- Upper end plate of a telescopic leg: ties three parallel rods to one ball joint.
- Datum: the ball joint's axis, on the upper face. The joint has a pilot 11.9 mm across and 2 long, tapped M8.
- Rods, all with M8 ends from below: piston rod at x −30, y 0; sensor rod at x 30, y 0, with a 10 mm shoulder; guide rod at x −10.5, y −24.1 mm.
- The rods run in bearings of their own, and small errors between them must not make the leg bind.
- With the leg drawn in, the sensor's body, 36 mm across, ends 1.8 mm below this plate.
- The piston rod pushes 188 N, 30 mm off the joint: 5.6 N m. A leg that runs away brings the ball joint onto its stop, which loads the plate with about 38 N m more.
- Neighbouring legs' plates swing close by, and the plate is moving mass.
- Twelve a year, indoors.

Three rods in one rigid plate can fight each other. So only the sensor rod gets a close hole, 8.4 mm; the piston and guide rods have 9 mm holes and settle where they run freely before they are clamped.

The plate is 8 mm of 6061-T6, with outline, holes and seat milled in one set-up so that their positions agree. The ball joint centres in a 12 mm seat, 2.5 deep, and its M8 screw comes from below, beside the sensor's body.

The outline is a flat triangle round the holes, 77 mm long. Its long edge lies only 7.5 mm from the line of the two outer rods, to keep clear of the next leg. The side toward the guide rod widens the plate where it bends most: at the joint it is 36 mm wide, and 5.6 N m gives about 20 MPa there. With a runaway leg's 38 N m on top, 44 N m in all, it is about 160 MPa; 6061-T6 yields at about 275.

CAD program (CadQuery, mm):

```python
"""Head plate. Origin on the ball joint's axis, on the lower face; the ball joint sits on the upper face, at z = 8."""

from math import cos, radians, sin
import cadquery as cq

LEAD_IN = 0.5  # chamfer at the mouth of the seat
CLEARANCE = {3: 3.4, 6: 6.6, 8: 9, 12: 13.5}
AXIS_OFFSET = 30  # piston rod toward -x, sensor rod toward +x
PILOT_L = 2  # of the ball joint
PILOT_ROOM = 0.5  # under each pilot
GUIDE_REACH = 31  # from the piston rod
GUIDE_ANGLE = -51
HEAD_T = 8
HEAD_L = 77
HEAD_BACK = 7.5  # long edge from the line of the rods
HEAD_END_W = 13
HEAD_TIP_W = 12
HEAD_TIP = 7.5  # past the guide rod
HEAD_CORNER_R = 1.5
POT_ROD_HOLE = 8.4  # ISO 273 fine; piston rod and guide rod float in medium holes until their nuts are tight
SOCKET_PILOT_D = 12
GUIDE_X = GUIDE_REACH * cos(radians(GUIDE_ANGLE)) - AXIS_OFFSET
GUIDE_Y = GUIDE_REACH * sin(radians(GUIDE_ANGLE))


def head_outline():
    x, front, tip = HEAD_L / 2, HEAD_BACK - HEAD_END_W, GUIDE_Y - HEAD_TIP
    return [(x, front), (x, HEAD_BACK), (-x, HEAD_BACK), (-x, front), (GUIDE_X - HEAD_TIP_W / 2, tip), (GUIDE_X + HEAD_TIP_W / 2, tip)]


plate = (
    cq.Workplane("XY")
    .polyline(head_outline())
    .close()
    .extrude(HEAD_T)
    .edges("|Z")
    .fillet(HEAD_CORNER_R)
)

# seat for the ball joint's pilot, with its lead-in
plate = (
    plate.faces(">Z")
    .workplane(origin=(0, 0, HEAD_T))
    .cboreHole(CLEARANCE[8], SOCKET_PILOT_D, PILOT_L + PILOT_ROOM)
    .faces(">Z")
    .edges(cq.selectors.RadiusNthSelector(-1))
    .chamfer(LEAD_IN)
)

plate = (
    plate.faces(">Z")
    .workplane(origin=(0, 0, HEAD_T))
    .pushPoints([(-AXIS_OFFSET, 0), (GUIDE_X, GUIDE_Y)])
    .hole(CLEARANCE[8])
    .pushPoints([(AXIS_OFFSET, 0)])
    .hole(POT_ROD_HOLE)
)

result = plate
```
